- Job: takes the pull of the screws that clamp a robot's aluminium link arm to its shoulder reducer. It lies inside the arm's hollow hub, where no spanner reaches.
- Datum: the hub's inner face, machined flat out to 300 mm diameter; hub bore 220 mm.
- Twelve M16 screws, class 12.9, come through 17.5 mm holes on a 270 mm circle, the first at 20°. They end 19 mm above the face.
- Each screw is tightened to 103 kN. The joint carries 15 kNm at peak by friction.
- The ring must stay in place before the main screws go in; the hub has M5 threads for this on the same circle, at 155° and 215°.
- Dry, enclosed space.
- 200 a year.

With no room for a spanner, the ring itself has to be the nut: one piece with twelve M16 threads. S355 plate of 19.05 mm is laser cut to a ring, then drilled and tapped. The plate uses the full screw length, and the thread shear is about 103,000 / (π x 16 x 19 x 0.8) = 135 MPa, which this steel bears.

The ring runs from 242 to 296 mm diameter. It stays inside the machined face and leaves 5 mm of steel outside the threads and 6 mm inside. Less the hub's screw holes, it presses on about 19,900 mm², so 12 x 103 kN puts 62 MPa on the aluminium.

Two countersunk 5.5 mm holes, midway between main threads, take the small screws that hold the ring until the joint is tightened.

The part in build123d (millimetres):

```python
"""A2 clamp ring."""

import math
from typing import NamedTuple
from build123d import *

LEAD = 0.5  # lead-in chamfer
PITCH = {3: 0.5, 4: 0.7, 5: 0.8, 6: 1, 8: 1.25, 10: 1.5, 12: 1.75, 16: 2, 20: 2.5}
CLEAR = {3: 3.4, 4: 4.5, 5: 5.5, 6: 6.6, 8: 9, 10: 11, 12: 13.5, 16: 17.5, 20: 22}


def ring(circle, count, start=0.0):
    """Even places on a bolt circle."""
    return tuple(polar(circle / 2, start + 360 * k / count) for k in range(count))


def polar(radius, angle):
    return radius * math.cos(math.radians(angle)), radius * math.sin(math.radians(angle))


class Reducer(NamedTuple):
    """z = 0 is the face that the case is bolted to; the output looks along +z."""
    flange_d: float
    flange_t: float
    pilot_d: float
    pilot_l: float
    out_d: float
    out_z: float
    case_screw: int
    case_spots: list
    case_sink: float  # depth of the counterbores
    out_screw: int
    out_spots: list
    ratio: float
    kg: float


RED1 = Reducer(566, 55, 480, 70, 450, 65, 16, ring(526, 16, 11.25), 17, 16, ring(418, 16, 11.25), 59.27, 140)
RED2 = Reducer(452, 52, 370, 88, 330, 60, 12, ring(420, 20, 9), 13, 16, ring(270, 12, 20), 252.91, 100)
RED3 = Reducer(330, 52, 270, 65, 240, 60, 12, ring(302, 16, 11.25), 13, 12, ring(182, 16, 11.25), 236.36, 50)
RED4 = Reducer(232, 75, 186, 18, 166, 134, 10, ring(212, 16, 11.25), 0, 8, [s for k, s in enumerate(ring(172, 16)) if k not in (4, 8, 12)], 185, 21)  # no screws behind the ribs and the belt arm
RED5 = Reducer(230, 30, 186, 35, 164, 45, 8, ring(208, 16, 11.25), 0, 10, ring(138, 16, 11.25), 171, 15)
RED6 = Reducer(196, 32, 156, 16, 138, 50, 8, ring(177, 16, 11.25), 0, 10, ring(78, 10), 105, 8)
CLAMP_RINGS = {"A2": (242, 296, 19.05), "A3": (160, 204, 4.76)}  # steel rings inside the link arm's hubs: bore, outside, thickness. A3's lies under its screws' heads
RING_SPOTS = [polar(135, a) for a in (155, 215)]


def up(z, x=0, y=0):
    return Plane((x, y, z), (1, 0, 0), (0, 0, 1))


class Cut(NamedTuple):
    """face: a ring from inner to d, cleared to depth above the plane; flat: the same for a rectangle d; back: a ring under a wall;
    seat: a bore with a lead-in, from a hole of inner; bore: the same without a lead-in; pocket: without a fit; drill, sink (flat bottom), cone (countersink), ream, tap: holes;
    slot: d is its length and width. A hole's mouth is the diameter of its countersink."""
    kind: str
    plane: Plane
    d: float | tuple
    depth: float
    spots: list = [(0, 0)]
    inner: float = 0
    through: bool = False
    fine: float = 0  # the pitch of a fine thread
    mouth: float = 0

    @property
    def pitch(self):
        return self.fine or PITCH[self.d]

    @property
    def tap_room(self):
        """How much deeper than its thread a blind hole is drilled."""
        return 2.5 * self.pitch


def tap(plane, size, depth, spots=[(0, 0)], through=False, fine=0):
    return Cut("tap", plane, size, depth, spots, through=through, fine=fine)


def drill(plane, d, depth, spots=[(0, 0)]):
    return Cut("drill", plane, d, depth, spots, through=True)


def revolved(points):
    """A solid about z from an outline of (radius, z)."""
    return Solid.revolve(Face(Wire.make_polygon([(r, 0, z) for r, z in points])), 360, Axis.Z)


def cutter(cut):
    """The room that one spot of a cut takes out."""
    if cut.kind == "flat":
        return Solid.make_box(*cut.d, cut.depth, Plane((-cut.d[0] / 2, -cut.d[1] / 2, 0)))
    if cut.kind == "slot":
        with BuildPart() as slot:
            with BuildSketch(Plane.XY.offset(1)):
                SlotOverall(*cut.d)
            extrude(amount=-cut.depth - 1)
        return slot.part.solid()
    r, low = cut.d / 2, -cut.depth
    if cut.kind in ("face", "back"):
        return revolved([(cut.inner / 2, 0), (r, 0), (r, cut.depth), (cut.inner / 2, cut.depth)])
    if cut.kind == "seat":
        return revolved([(0, low), (r, low), (r, -LEAD), (r + 2 * LEAD, LEAD), (0, LEAD)])
    if cut.kind == "cone":
        return revolved([(0, -r), (r + LEAD, LEAD), (0, LEAD)])
    if cut.kind == "tap" and not cut.through:
        core, end = r - cut.pitch / 2, low - cut.tap_room
        return revolved([(0, end), (core, end), (core, low), (r, low), (r, 1), (0, 1)])
    if cut.mouth:
        return revolved([(0, low), (r, low), (r, r - cut.mouth / 2), (cut.mouth / 2 + 1, 1), (0, 1)])
    return revolved([(0, low), (r, low), (r, 1), (0, 1)])


def places(cut, lift=0.0):
    return [cut.plane.location * Pos(x, y, lift) for x, y in cut.spots]


def machine(cuts):
    """Takes the machined features out of the part that is being built."""
    rooms = []
    for cut in cuts.values():
        room = cutter(cut)
        rooms += [room.moved(place) for place in places(cut)]
    add(rooms, mode=Mode.SUBTRACT)


RING_TOP = up(CLAMP_RINGS["A2"][2])
RING_CUTS = {"threads": tap(RING_TOP, RED2.out_screw, RING_TOP.origin.Z + 3, RED2.out_spots, True), "holes": drill(RING_TOP, CLEAR[5], RING_TOP.origin.Z + 2, RING_SPOTS)._replace(mouth=11.2)}


def clamp_ring_outline(axis):
    (bore, outside, _), red = CLAMP_RINGS[axis], REDUCERS[axis]
    with BuildSketch() as sketch:
        Circle(outside / 2)
        Circle(bore / 2, mode=Mode.SUBTRACT)
        if axis == "A3":
            with Locations(*red.out_spots):
                Circle(CLEAR[red.out_screw] / 2, mode=Mode.SUBTRACT)
    return sketch.sketch


REDUCERS = {"A1": RED1, "A2": RED2, "A3": RED3, "A4": RED4, "A5": RED5, "A6": RED6}
axis = "A2"

with BuildPart() as part:
    extrude(clamp_ring_outline(axis), CLAMP_RINGS[axis][2], dir=(0, 0, 1))
    if axis == "A2":
        machine(RING_CUTS)

result = part.part
```
